The ram presses a hydraulic press brake's punches into 4 m plate. Sizes in mm: x from the middle, y from the bend line, z from the floor. It travels from −45 to +205.
- Two rods push 1.6 MN each at x ±1,825, onto welded-in shoulder plates: x 1,442 to 2,025, z 1,785 to 1,875. Nuts below, 130 across, reach z 1,700.
- Punches: up to 4,050 in all (the set fitted is 3,000), centred tangs 20 × 40, shoulders at z 1,175.
- Clamp plates in front, 40 thick, up to z 1,295; nine pistons pull them from behind at z 1,255.
- Guides: both faces at x 1,600 to 1,622, z 2,200 to 2,745; gibs behind at x 1,630 to 1,745, z 1,540 to 1,720.
- Room: cylinders from x 1,645; valve leads from x 1,610 above z 2,745; crane at 4,000.
- Also carries beam guard (ends), scale brackets and clamp pump (back).
- Bend as little as possible.
- 20 a year.

Stiffness decides the ram's height, since its bending changes the angle along the plate. It is 2,175 high and ends at 3,555 when raised, under the crane. The stress is low: 1.6 MN × (1,825 − 1,012) / (100 × 2,175² / 6) = 16 N/mm² in the middle.

One S355 plate 100 thick is enough: 40 behind the tang, 20 for the tang and 40 for the clamp plates. It is flame-cut, and the tool seat is milled after welding and stress relief, so that it stays straight.

The full 4,050 width stays below the cylinders. Above, the ram narrows to ±1,622, 23 clear of them, and from z 2,543 to ±1,575, beside the valves.

Slots take the shoulder plates, and pockets 180 wide under them the nuts. The rods bend the ram's ends down, which pulls each plate from the roof of its slot. Double-J grooves there leave a land of only 2 mm, so the seam can be welded right through.

The model, in FreeCAD:

```python
"""Ram."""

import math
import FreeCAD as App
import Part
from FreeCAD import Vector

DOWN = Vector(0, 0, -1)
FRONT = Vector(0, -1, 0)
BACK = Vector(0, 1, 0)
SIDES = (-1, 1)  # left, right


def span(size, middle=0):
    """The two ends of a size about its middle."""
    return middle - size / 2, middle + size / 2


def row(count, pitch, middle=0):
    """Evenly spaced places about a middle."""
    return [middle + pitch * (k - (count - 1) / 2) for k in range(count)]


NIPPLE, NIPPLE_DEPTH, GREASE_HOLE = 6, 10, 4  # grease nipple DIN 71412 M6
LENGTH = 4050
FRAME_X = 1825
LIFT_HOLE = 160
PUNCH_TANG = 20
PUNCH_TANG_H = 40
RAM_T, RAM_SEAT, RAM_FOOT, RAM_TOP = 100, 1175, 1295, 3350
RAM_FACE, RAM_BACK = span(RAM_T)
RAM_HALF, RAM_CHAMFER, RAM_WAIST, RAM_STEP = 1575, 303, 1622, 2543
CLAMP_RELIEF = 0.15
REBATE_TOP = RAM_FOOT + 0.3  # room for the clamp plates to rock
RAM_REBATE = [(RAM_FACE, RAM_SEAT), (PUNCH_TANG / 2, RAM_SEAT), (PUNCH_TANG / 2, RAM_SEAT + PUNCH_TANG_H), (CLAMP_RELIEF - PUNCH_TANG / 2, RAM_SEAT + PUNCH_TANG_H),
              (CLAMP_RELIEF - PUNCH_TANG / 2, REBATE_TOP), (RAM_FACE, REBATE_TOP)]  # for the punch tang and the clamp plates
RAM_HOLES = [(x, 2837) for x in span(1712)]
RAM_SMALL_HOLES = [*[(x, 1442) for x in row(3, 1400)], (114, 1778)]
SHOULDER_IN = 1442
SHOULDER_Z = 1785
SHOULDER_T = 90
SHOULDER_TOP = SHOULDER_Z + SHOULDER_T
ROOF_LAND, ROOF_R, ROOF_FLANK = 2, 8, 20  # double-J grooves in the roof of a shoulder plate's slot, ISO 9692-1
ROOF_GROOVE = [(ROOF_LAND / 2, 0), (RAM_BACK, 0), (RAM_BACK, ROOF_R + (RAM_T - ROOF_LAND) / 2 * math.tan(math.radians(ROOF_FLANK))), (ROOF_LAND / 2, ROOF_R, ROOF_R)]
POCKET_W, POCKET_FLOOR = 180, 1650
CLAMP_L = 500
CLAMP_GAP = 6
CLAMP_Z = 1255
CLAMP_XS = row(7, CLAMP_L)
END_CLAMP_IN = CLAMP_XS[-1] + (CLAMP_L + CLAMP_GAP) / 2
CLAMP_ROD = 20
END_PISTON_X = (END_CLAMP_IN + LENGTH / 2) / 2
CLAMP_PISTON_XS, CLAMP_BAR_SCREWS, CLAMP_SPRING_D, CLAMP_SPRING_H = [-END_PISTON_X, *CLAMP_XS, END_PISTON_X], row(4, 1150), 40, 14
CLAMP_FEED_X = 1310
CLAMP_UNIT_Z = 3118
PIPE_CLAMP_Z = 2200
CLAMP_UNIT_SCREWS, PIPE_CLAMP_SCREW = [(30, 20), (100, 20)], 14
RAM_GREASE_X = RAM_WAIST - 10
GIB_Z = 1630
GIB_SCREW_X = 1662
GIB_SCREWS = row(3, 60)
READER_X = 1900
READER_SCREW_ZS = (1362, 1593)
GUARD_SCREW_Y = 32
GUARD_SCREWS = span(200)
GUARD_FOOT_Z = 1422


def outline(points, radii):
    """A polygon face whose corners are rounded where their radius is not 0."""
    edges, starts, stops = [], [], []
    for k, (point, radius) in enumerate(zip(points, radii)):
        if not radius:
            starts.append(point)
            stops.append(point)
            continue
        a = (points[k - 1] - point).normalize()
        b = (points[(k + 1) % len(points)] - point).normalize()
        half = a.getAngle(b) / 2
        reach = radius / math.tan(half)
        middle = point + (a + b).normalize() * (radius / math.sin(half) - radius)
        starts.append(point + a * reach)
        stops.append(point + b * reach)
        edges.append((k, Part.Arc(starts[k], middle, stops[k]).toShape()))
    arcs = dict(edges)
    edges = []
    for k in range(len(points)):
        if k in arcs:
            edges.append(arcs[k])
        edges.append(Part.LineSegment(stops[k], starts[(k + 1) % len(points)]).toShape())
    return Part.Face(Part.Wire(edges))


def prism(axis, corners, ends):
    """An outline of corners (u, v) or (u, v, radius) extruded along X (corners in y, z) or Y (x, z)."""
    start, length = min(ends), abs(ends[1] - ends[0])
    radii = [c[2] if len(c) == 3 else 0 for c in corners]
    if axis == "X":
        return outline([Vector(start, c[0], c[1]) for c in corners], radii).extrude(Vector(length, 0, 0))
    return outline([Vector(c[0], start, c[1]) for c in corners], radii).extrude(Vector(0, length, 0))


def drill(points, way, diameter, depth):
    """Holes; tapped ones are drawn at their major diameter."""
    return [Part.makeCylinder(diameter / 2, depth, Vector(*point), way) for point in points]


def grease_hole(points, way, depth):
    """A nipple's thread and the hole behind it."""
    return drill(points, way, NIPPLE, NIPPLE_DEPTH) + drill(points, way, GREASE_HOLE, depth)


def mirrored(half):
    """The corners of an outline that is symmetric about u = 0."""
    return [*half, *[(-c[0], *c[1:]) for c in half[::-1] if c[0]]]


def roof_grooves(roof):
    """The sections (y, z) of the two weld grooves over a slot whose roof is at this height."""
    return [[(s * y, roof + z, *radius) for y, z, *radius in ROOF_GROOVE] for s in SIDES]


end = LENGTH / 2
pocket_in, pocket_out = span(POCKET_W, FRAME_X)
ram = prism("Y", mirrored([(end, RAM_SEAT), (end, SHOULDER_Z), (pocket_out, SHOULDER_Z), (pocket_out, POCKET_FLOOR, 28), (pocket_in, POCKET_FLOOR, 28),
                           (pocket_in, SHOULDER_Z), (SHOULDER_IN, SHOULDER_Z), (SHOULDER_IN, SHOULDER_TOP), (RAM_WAIST, SHOULDER_TOP), (RAM_WAIST, RAM_STEP),
                           (RAM_HALF, RAM_STEP), (RAM_HALF, RAM_TOP - RAM_CHAMFER), (RAM_HALF - RAM_CHAMFER, RAM_TOP)]), span(RAM_T))
ram = ram.cut(prism("X", RAM_REBATE, span(LENGTH)))
for s in SIDES:
    for groove in roof_grooves(SHOULDER_TOP):
        ram = ram.cut(prism("X", groove, (s * SHOULDER_IN, s * RAM_WAIST)))

holes = drill([(x, RAM_FACE, z) for x, z in RAM_HOLES], BACK, LIFT_HOLE, RAM_T)
holes += drill([(x, RAM_FACE, z) for x, z in RAM_SMALL_HOLES], BACK, 45, RAM_T)
holes += drill([(s * READER_X, RAM_FACE, z) for s in SIDES for z in READER_SCREW_ZS], BACK, 20, RAM_T - 30)
holes += drill([(s * READER_X, RAM_BACK, z) for s in SIDES for z in READER_SCREW_ZS], FRONT, 12, 30)
holes += drill([(s * 1563, RAM_FACE, 2463) for s in SIDES], BACK, 12, 25)  # for the shipping locks
holes += drill([(x, RAM_BACK, CLAMP_Z) for x in CLAMP_PISTON_XS], FRONT, CLAMP_ROD + 2, RAM_T)
holes += drill([(x, -PUNCH_TANG / 2, CLAMP_Z) for x in CLAMP_PISTON_XS], BACK, CLAMP_SPRING_D + 1, CLAMP_SPRING_H)
holes += drill([(x, RAM_BACK, CLAMP_Z - 10) for x in CLAMP_BAR_SCREWS], FRONT, 10, 26)
holes += drill([(CLAMP_FEED_X + x, RAM_BACK, CLAMP_UNIT_Z + z) for x, z in CLAMP_UNIT_SCREWS], FRONT, 10, 26)
holes += drill([(s * GIB_SCREW_X, RAM_BACK, GIB_Z + z) for s in SIDES for z in GIB_SCREWS], FRONT, 20, 46)
for s in SIDES:
    holes += drill([(s * end, GUARD_SCREW_Y, GUARD_FOOT_Z + z) for z in GUARD_SCREWS], Vector(-s, 0, 0), 10, 22)
holes += drill([(CLAMP_FEED_X + PIPE_CLAMP_SCREW, RAM_BACK, PIPE_CLAMP_Z)], FRONT, 6, 16)
# grease for the upper guides
holes += grease_hole([(s * RAM_GREASE_X, 0, RAM_STEP) for s in SIDES], DOWN, 30)
holes += drill([(s * RAM_GREASE_X, RAM_FACE, RAM_STEP - 30) for s in SIDES], BACK, 2 * GREASE_HOLE, RAM_T)

result = ram.cut(holes).removeSplitter()
Part.show(result)
```
